Round each end of a robot's upper arm runs a groove with a floor 115 mm in diameter, 6.5 mm wide between shoulders of 118 mm, and in its floor lie the heads of twenty screws, 0.2 mm below the surface. We need something that covers them flush with the shoulders, so that sleeves and dirt don't catch, and that a technician can take off and put back without tools. The aluminium around it gets as warm as 50 °C, the arm swings at 180°/s, and 3,000 are needed a year.

A closed elastic ring needs no fastening: it is stretched over the 118 mm shoulder and let go in the groove. I mould it in liquid silicone, which stays elastic when warm.

The section is 1.5 mm thick, as deep as the groove, and 6.2 mm wide, which leaves 0.3 mm of play. I mould the bore at 113.5 mm, 1.5 mm under the groove's floor, so the ring sits stretched by 1.3% and its outside comes out at 118 mm.

That stretch is there for the heat. Silicone grows by roughly 0.027% per kelvin more than aluminium, so the grip lasts for about 50 K above room temperature. At 50 °C more than a third of it is left. A ring moulded to the groove's own size would be loose as soon as the arm warmed up.

The model, in build123d:

```python
"""Upper arm band."""

from collections import namedtuple
from build123d import *

BAND_T, BAND_STRETCH = 1.5, 1.5  # a band is moulded so much under its diameter, lies flush once stretched and still grips when warm
Neck = namedtuple("Neck", "d bore length band screw screw_length count screw_z")
LARGE_NECK = Neck(118, 102, 9, 8, 4, 10, 16, 4.5)
UPPER_ARM_NECK = LARGE_NECK._replace(length=6.5, band=6.2, screw=3, count=20, screw_z=3.5)


def broken(corners):
    """Radius and height of each corner (diameter, z) or (diameter, z, chamfer) of a turned section."""
    spots = [Vector(c[0] / 2, c[1]) for c in corners]
    points = []
    for k, (corner, spot) in enumerate(zip(corners, spots)):
        beside = (spots[k - 1], spots[(k + 1) % len(spots)])
        points += [spot + (other - spot).normalized() * corner[2] for other in beside] if len(corner) > 2 else [spot]
    return [(round(p.X, 4), round(p.Y, 4)) for p in points]


def section(corners):
    """Half section of a round piece, for a revolve about z."""
    with BuildSketch(Plane.XZ) as sketch:
        with BuildLine():
            Polyline(*broken(corners), close=True)
        make_face()
    return sketch.sketch


def ring_section(bore, d, z0, z1):
    return section([(bore, z0), (d, z0), (d, z1), (bore, z1)])


neck = UPPER_ARM_NECK

with BuildPart() as ring:
    revolve(ring_section(neck.d - 2 * BAND_T - BAND_STRETCH, neck.d - BAND_STRETCH, -neck.band, 0), Axis.Z)

result = ring.part
```
